A drone motor's rotor needs a cap that joins its magnet ring, shaft and propeller, and helps to cool the windings. Depths are from the cap's top face.

- Steel magnet ring: 86 mm bore, 89 mm outside, upper edge 8 mm down; the magnets start 12 mm down.
- Shaft seat: 15.04 mm, pressed in from above, with its step 7 mm down.
- Propeller hub: flat on top, four M3 screws on a 36 mm circle.
- The still windings end 8.5 mm down, between radii 29.5 and 38.5; the bearing stem ends at the same depth.
- Air can enter under the magnet ring, 35 mm down.
- 6 N m at peak, up to 4,000 rpm. Half the motors turn the other way, with the same cap.
- It must be possible to balance it. 3,000 a year.

Magnet ring and shaft must run true to each other, so I turn the ring's spigot and the shaft's bore in one chucking, from 6061 aluminium. The spigot is 85.94 mm across and 3 mm long, and glue holds the ring on it. The disc is 7 mm thick, enough for the M3 threads, and clears the windings by 1.5 mm.

The cap is also the fan. Twelve channels, 10 mm wide, are milled into its underside and run out through the rim just above the ring. Each outlet is 3 mm high, so together they open 360 mm². The lands between them fling the air out, and fresh air follows up through the windings. The channels are straight and radial, so they work in both directions.

They leave 5 mm of cap above them, and 3 mm where they deepen over the windings. They start 22 mm from the axis, outside the propeller's screws. The lands also give metal to drill for balance.

CAD program (CadQuery, mm):

```python
"""Motor bell; its top face lies at z = 45. The lands between its channels are the vanes of a fan, which draws air in under the rotor ring and up through the stator."""

import cadquery as cq

BELL_D = 89
RING_BORE = 86
BELL_Z = 37
BELL_TOP = 45
BELL_SPIGOT, BELL_CEILING = 3, 38
VENTS, VENT_W, VENT_TOP = 12, 10, 40
VENT_POCKET, VENT_POCKET_TOP = (27, 34), 42
SHAFT_SEAT_D = 15
HUB_PCD = 36

radius, spigot, bore = BELL_D / 2, RING_BORE / 2 - 0.03, SHAFT_SEAT_D / 2
bottom = BELL_Z - BELL_SPIGOT

bell = (
    cq.Workplane("XZ")
    .polyline([
        (bore, BELL_CEILING), (spigot - 2, BELL_CEILING), (spigot - 2, bottom),
        (spigot - 0.4, bottom), (spigot, bottom + 0.4), (spigot, BELL_Z),
        (radius, BELL_Z), (radius, BELL_TOP - 1.5), (radius - 1.5, BELL_TOP),
        (bore + 0.4, BELL_TOP), (bore, BELL_TOP - 0.4),
    ])
    .close()
    .revolve(360, (0, 0, 0), (0, 1, 0))
    .faces(">Z")
    .workplane(origin=(0, 0, BELL_TOP))
    .polarArray(HUB_PCD / 2, 45, 360, 4)
    .hole(3, 8)  # M3
)

for (inner, outer), top in (((VENT_POCKET[0], radius + VENT_W), VENT_TOP), (VENT_POCKET, VENT_POCKET_TOP)):
    vents = (
        cq.Workplane("XY", origin=(0, 0, bottom))
        .polarArray((inner + outer) / 2, 0, 360, VENTS)
        .slot2D(outer - inner + VENT_W, VENT_W)
        .extrude(top - bottom)
    )
    bell = bell.cut(vents)

result = bell
```
